Please design the outer ring of a motor's rotor. It holds 28 magnets on its inside and leads their flux from each pole to the next.

Measure heights from the motor's rear face. The ring hangs from an aluminium cap: shoulder at 30 mm, 49 mm across, with a 46.76 mm spigot reaching 3 mm down into the ring, glued. The spigot's lowest 1.5 mm is notched to take the magnets' upper ends. The magnets are 1.35 mm thick and 15 mm long, with their inner faces on a 44 mm circle and upper ends at 28.5 mm; leave about 0.05 mm of glue behind each. The fixed housing below ends at 10.5 mm, with a lip 46 mm across that rises to 11.6 mm inside the ring; neither may touch.

The outside is visible and should finish flush with the cap. Speeds reach 2,040 rpm, torque 0.7 N m, and the rotor may reach 120 °C. The air is dry. We build 1,500 a year.

Only a magnetic material closes the circuit between the poles, so the ring is low-carbon steel. It is turned from tube, which wastes little, with bore, upper end and outside in one chucking so that the magnets run true.

The bore is 46.8 mm: magnet backs at 46.7 mm plus the glue. The same bore slips over the spigot with 0.04 mm. The outside is 48.96 mm, and the paint brings it flush with the cap. That leaves a 1.08 mm wall, all that the 49 mm diameter allows.

Hot aluminium inside steel is the load that counts. If the cap didn't yield at all, 100 K would stress the ring by 11.6e-6 x 100 x 210 GPa = 244 MPa, under the steel's 355.

The ring is 19 mm long and ends 0.5 mm above the housing. Both ends of the bore have a 0.3 mm chamfer to lead in spigot and magnets. Electrocoating keeps rust off the outside and the ends. The bore is plugged meanwhile and stays bare: 0.02 mm of paint on its wall would use up the spigot's whole 0.04 mm. Glue and the dry air protect it.

CAD program (CadQuery, mm):

```python
"""Rotor ring. Names that end in _Z are heights above the motor's rear face; the solid itself stands with its lower end at z = 0."""

import cadquery as cq

OUTER_D = 49
BASE_TOP_Z = 10.5
RUNNING_GAP = 0.5
RING_Z = BASE_TOP_Z + RUNNING_GAP
RING_D = OUTER_D - 0.04  # flush with the cap once it is coated
RIM_Z = 30
LEAD_IN = 0.3
EDGE = 0.1  # broken outer edges at both ends
GLUE_PLAY = 0.05  # behind each pole magnet
STATOR_D = 43.4
AIR_GAP = 0.3
MAGNET_T = 1.35
RING_BORE = STATOR_D + 2 * (AIR_GAP + MAGNET_T + GLUE_PLAY)
RING_OUTSIDE = [(RING_D - 2 * EDGE, RIM_Z), (RING_D, RIM_Z - EDGE), (RING_D, RING_Z + EDGE), (RING_D - 2 * EDGE, RING_Z)]
RING_INSIDE = [(RING_BORE + 2 * LEAD_IN, RIM_Z), (RING_BORE, RIM_Z - LEAD_IN), (RING_BORE, RING_Z + LEAD_IN), (RING_BORE + 2 * LEAD_IN, RING_Z)]


def half_section(profile, foot=0):
    """A turned piece's section in the XZ plane, lowered by the height of its foot."""
    return cq.Workplane("XZ").polyline([(d / 2, z - foot) for d, z in profile]).close()


ring = half_section(RING_OUTSIDE + RING_INSIDE[::-1], RING_Z).revolve(360, (0, 0, 0), (0, 1, 0))

result = ring
```
